Stiffens the open front of a drone's pod, where the payload nose latches on and the battery packs slide out.

Datum: centre plane, front edge of the pod shells, latch height; x forward, y left, z up.

- Shells: about 161 mm across, 1.15 mm thick. The nose shell, also 1.15 mm, slips on from x = 0.
- Latches: one each side at z = 0, reaching 32 mm back, in shell notches 15.8 mm high.
- Nose load: 86 N, 105 mm ahead, so 9 N m.
- Packs: 90 mm wide, 93 mm over their straps, z = −30 to +40, on a tray in rails backed at y = ±52, undersides at z = −36.
- Tray lock: M4 thumb screw from below at x = 1, y = 0.
- Power sockets: 21 × 10 mm, at y = ±60, z = 23.
- Payload socket: 10 × 16 mm, at y = −55, z = −12.
- Stop button: 12 mm thread, left side, x = −56, z = 0.
- Dust, 40 °C. 120 a year.

Everything that meets at the pod's mouth needs a fixed place, so one piece holds it all and the shells stay plain. Sintered PA12 allows the oval band, deep sockets and side arm together, without tooling.

- A 1.5 mm band, thinned to 1.3 mm at crown, keel and sides for a thicker bed of glue, is bonded in the shells and stands 9 mm out of them as a spigot. The nose slips over it, so the spigot takes the shear and the latches only pull.
- A 2.5 mm web keeps the mouth round under the 9 N m. Its opening is 95 mm wide, which leaves 2.5 mm beside each pack and 1 mm beside its strap.
- The three sockets are bonded in collars 10 mm deep. These are open right through, so the glue takes the push of the plugs.
- Flat pads stand out through the shells' notches and give the latch screws depth.
- An arm runs back on the left to the stop button's boss, where a full-length band would add mass.
- A boss under the sill takes an M4 insert for the thumb screw. Two slots lighten the web below.

The part in build123d (millimetres):

```python
"""Nose frame. The brief's datum lies at x = 180, y = 0, z = 184 here."""

import functools
import math
from build123d import *

LEFT, RIGHT = 1, -1
SIDES = (LEFT, RIGHT)
BOND = 0.1  # glue line
NOSE_X = 426
POD_FRONT = 180
POD_TIP = -692
THRUST_Z, SPIGOT_LENGTH = 194, 9  # the nose slips over the spigot of its frame
POD_ROWS = [(NOSE_X, 0, 163, 0), (414, 24, 163, 23), (390, 41, 165, 40), (346, 58, 169, 56), (288, 70, 174, 68), (220, 78, 179, 78), (140, 82, 184, 82), (60, 81, 189, 81), (0, 79, 191, 80), (-100, 75, 192, 75),
            (-190, 70, 191, 69), (-310, 63, 187, 62), (-450, 52, 184, 52), (-530, 43, 184, 44), (-590, 34, 188, 35), (-640, 28, 193, 28), (POD_TIP, 25, THRUST_Z, 25)]
POD_FULL = 2.2
POD_WALL = 1.15
GLUE_BED = 0.22
POD_SEAT, BAND, FRAME_WEB = POD_WALL + BOND, 1.5, 2.5  # frames: depth under the outer face, rim, web
NOSE_LATCH_Z = 184
LATCH_PAD = 15
LATCH_LONG = 32
LATCH_SCREWS = [(-11, 0), (-22, 0)]
SIDE_WAY = (55, 172, 8)
RAIL = (5, 5.5, 1)
RAIL_Y = 52
RAIL_Z = 148
SILL_Z = 146.5
WAY_HALF = 47.5
TRAY_LOCK_X = 181
TRAY_LOCK_Z = 140
XT90 = (21, 10, 15, 10.9, 4)
NOSE_WEB_X, PACK_SOCKET_AT = POD_FRONT - 10, (60, 207)  # the packs plug into the nose frame, one on each side: y, z
NOSE_PLUG = (10, 16, 16)
BUTTON_X, BUTTON_Z = 124, NOSE_LATCH_Z  # stop button, reached from the nose, between the rotor discs
ALONG_X = Rot(0, 90, 0)
ALONG_Y = Rot(-90, 0, 0)
ACROSS = Plane.YZ.location  # a flat piece stood up in the yz plane


def handed(shape, side):
    return shape if side == LEFT else shape.mirror(Plane.XZ)


def spot(place, x=0, y=0, z=0):
    return (place * Pos(x, y, z)).position


def block(x0, x1, y0, y1, z0, z1, at=Location()):
    return Solid.make_box(x1 - x0, y1 - y0, z1 - z0, Plane(at * Pos(x0, y0, z0)))


def rod(at, d, z0, z1):
    """A cylinder along the z axis of a place."""
    return Solid.make_cylinder(d / 2, z1 - z0, Plane(at * Pos(0, 0, z0)))


def slab(at, length, width, radius, z0, z1):
    """A rectangle with round corners, drawn along the z axis of a place."""
    outline = Wire.make_rect(length, width)
    return Solid.extrude(Face(outline.fillet_2d(radius, outline.vertices())), (0, 0, z1 - z0)).moved(at * Pos(0, 0, z0))


def cut(*tools):
    for tool in tools:
        add(tool, mode=Mode.SUBTRACT)


def fuse(*solids):
    for solid in solids:
        add(solid)


def blend(rows, u):
    """The row at u, on curves that pass through the given rows and never overshoot them."""
    steps = [b[0] - a[0] for a, b in zip(rows, rows[1:])]
    rates = [[(q - p) / h for p, q in zip(a[1:], b[1:])] for a, b, h in zip(rows, rows[1:], steps)]
    slopes = [rates[0], *([2 * p * q / (p + q) if p * q > 0 else 0 for p, q in zip(a, b)] for a, b in zip(rates, rates[1:])), rates[-1]]
    k = sum(r[0] < u for r in rows[1:-1])
    h, t = steps[k], (u - rows[k][0]) / steps[k]
    return [(1 + 2 * t) * (1 - t) ** 2 * a + t * (1 - t) ** 2 * h * p + t * t * (3 - 2 * t) * b + t * t * (t - 1) * h * q for a, b, p, q in zip(rows[k][1:], rows[k + 1][1:], slopes[k], slopes[k + 1])]


def spread(a, b, count):
    return [a + (b - a) * k / (count - 1) for k in range(count)]


def oval(angle, full):
    """A point of the unit superellipse, at an angle from its top."""
    s, c = math.sin(math.radians(angle)), math.cos(math.radians(angle))
    r = (abs(s) ** full + abs(c) ** full) ** (-1 / full)
    return r * s, r * c


def inside(surface, x, angle, inset):
    """The point of a section across x that lies inset under a surface, and the outward normal there."""
    normal = (surface(x, angle + 0.1) - surface(x, angle - 0.1)).cross(surface(x - 0.02, angle) - surface(x + 0.02, angle)).normalized()
    flat = Vector(0, normal.Y, normal.Z)
    return surface(x, angle) - flat * (inset / flat.length**2), normal


def flank(surface, x, inset=0.0, start=0, bed=0.0):
    """Half a section across x: the left one from crown to keel, or, from 180, the right one back up."""
    at = lambda angle: inside(surface, x, angle, inset + bed * math.cos(math.radians(2 * angle)) ** 2)[0]
    ways = [(at(a + 0.05) - at(a - 0.05)) * 150 for a in (start, start + 180)]
    return Edge.make_spline([at(a) for a in spread(start, start + 180, 13)], ways, parameters=list(range(13)), scale=False)


def hull(surface, stations, inset=0.0, bed=0.0):
    return Solid.make_loft([Wire([flank(surface, x, inset, start, bed) for start in (0, 180)]) for x in stations])


POD_BY_ROOT = [(math.sqrt(NOSE_X - x), *rest) for x, *rest in POD_ROWS]  # even in the root of the distance, for a round nose


@functools.cache
def pod_row(x):
    return blend(POD_BY_ROOT, math.sqrt(NOSE_X - x))


def pod_surface(x, angle):
    half, middle, high = pod_row(x)
    y, z = oval(angle, POD_FULL)
    return Vector(x, half * y, middle + high * z)


def pod_stations(x0, x1):
    a, b = math.sqrt(NOSE_X - x0), math.sqrt(NOSE_X - x1)
    return [NOSE_X - u * u for u in spread(a, b, max(3, round((a - b) / 0.7) + 1))]


def pod_body(x0, x1, inset=0.0, bed=0.0):
    return hull(pod_surface, pod_stations(x0, x1), inset, bed)


def pod_band(x0, x1, outer=POD_SEAT, wall=BAND, keep=()):
    """A ring that follows the pod. What lies in the solids of keep is left standing inside it."""
    room = pod_body(x0 - 1, x1 + 1, outer + wall)
    for solid in keep:
        room -= solid
    return pod_body(x0, x1, outer, GLUE_BED if outer else 0) - room


def wall_across(x0, x1, z0=50, z1=300):
    return block(x0, x1, -100, 100, z0, z1)


def pod_angle(x, z):
    """The angle from the crown at which the left side is at height z."""
    low, high = 0, 180
    while high - low > 1e-4:
        low, high = ((low + high) / 2, high) if pod_surface(x, (low + high) / 2).Z > z else (low, (low + high) / 2)
    return low


def on_pod(x, angle, lift=0.0, along=(1, 0, 0)):
    """A place on the pod's outer face, with z outward and x toward along."""
    point, normal = inside(pod_surface, x, angle, 0)
    return Plane(point + normal * lift, Vector(along) - normal * normal.dot(Vector(along)), normal).location


NOSE_LATCH = on_pod(POD_FRONT, pod_angle(POD_FRONT, NOSE_LATCH_Z), 1.6)
BUTTON = Pos(BUTTON_X, pod_surface(BUTTON_X, 90).Y + 0.8, BUTTON_Z) * ALONG_Y
BUTTON_PAD = 21
BUTTON_WALL = 7.5
PACK_SOCKETS = [Pos(NOSE_WEB_X, s * PACK_SOCKET_AT[0], PACK_SOCKET_AT[1]) * ALONG_X for s in SIDES]
NOSE_SOCKET = Pos(NOSE_WEB_X, -SIDE_WAY[0], SIDE_WAY[1]) * ACROSS


def latch_pad(at, x0, x1, z0, z1, deep):
    """Flat seat for a latch or its keeper: drawn along y, so that the shell closes over it."""
    return slab(Pos((x0 + x1) / 2, 0, (z0 + z1) / 2) * ALONG_Y, x1 - x0, z1 - z0, 3, 20, 100) & block(-60, 60, -30, 30, -deep, 0, at)


def pilots(at, holes):
    return [rod(at * Pos(x, y), 1.7, -7.5, 1) for x, y in holes]


def both_sides(*solids):
    return [handed(solid, side) for side in SIDES for solid in solids]


def nose_plug_room(z0, z1, play=0.0):
    return slab(NOSE_SOCKET, NOSE_PLUG[0] + 2 * play, NOSE_PLUG[1] + 2 * play, 2 + play, z0, z1)


def battery_way(x):
    """What each frame leaves open for the packs, and the seats of the rails."""
    width, height, _ = RAIL
    seat = block(x - 40, x + 40, RAIL_Y - width - BOND, RAIL_Y + BOND, RAIL_Z - BOND, RAIL_Z + height + BOND)
    return slab(Pos(x, 0, SILL_Z + 44) * ACROSS, 2 * WAY_HALF, 88, 1, -40, 40), *both_sides(seat)


web, z, x0, x1 = NOSE_WEB_X, NOSE_LATCH_Z, BUTTON_X - BUTTON_PAD / 2 - 2, POD_FRONT - 22
tongue = lambda y: block(x0 - 2, web, y, 100, z - BUTTON_PAD / 2 - 3, z + BUTTON_PAD / 2 + 3)  # out to the stop button
pack_socket = lambda at, play, z0, z1: slab(at, XT90[0] + 2 * play, XT90[1] + 2 * play, 2 + play, z0, z1)
lock = Pos(TRAY_LOCK_X, 0, TRAY_LOCK_Z)
with BuildPart() as frame:
    add(pod_band(x0, POD_FRONT + SPIGOT_LENGTH, POD_SEAT + 0.75 * BOND, keep=[wall_across(web, web + FRAME_WEB), tongue(spot(BUTTON, z=1.5 - BUTTON_WALL).Y)]))
    cut(wall_across(x0 - 1, x1) - tongue(0))
    fuse(rod(BUTTON, BUTTON_PAD, -BUTTON_WALL, 0), nose_plug_room(0, 10, 1.5), *(pack_socket(at, 1.5, 0, 10) for at in PACK_SOCKETS))
    fuse(slab(lock * Pos(-2, 0), 18, 24, 4, 0, SILL_Z - TRAY_LOCK_Z), block(web - 4, web + 6, -WAY_HALF, WAY_HALF, SILL_Z - 2, SILL_Z))  # boss of the tray's thumb screw
    cut(rod(BUTTON, 12.2, -10, 1), nose_plug_room(-1, 11, BOND), *(pack_socket(at, BOND, -1, 11) for at in PACK_SOCKETS), rod(lock, 5, 0, 10))
    cut(*battery_way(web), block(POD_FRONT - 0.5, POD_FRONT + 10, -100, 100, z - LATCH_PAD / 2 - 0.4, z + LATCH_PAD / 2 + 0.4))
    fuse(*both_sides(latch_pad(NOSE_LATCH, POD_FRONT - LATCH_LONG, POD_FRONT, z - LATCH_PAD / 2, z + LATCH_PAD / 2, 9)))
    cut(*both_sides(*pilots(NOSE_LATCH, LATCH_SCREWS)), *(slab(Pos(web, j * 24, 126) * ACROSS, 32, 20, 9, -5, 5) for j in SIDES))

result = frame.part
```
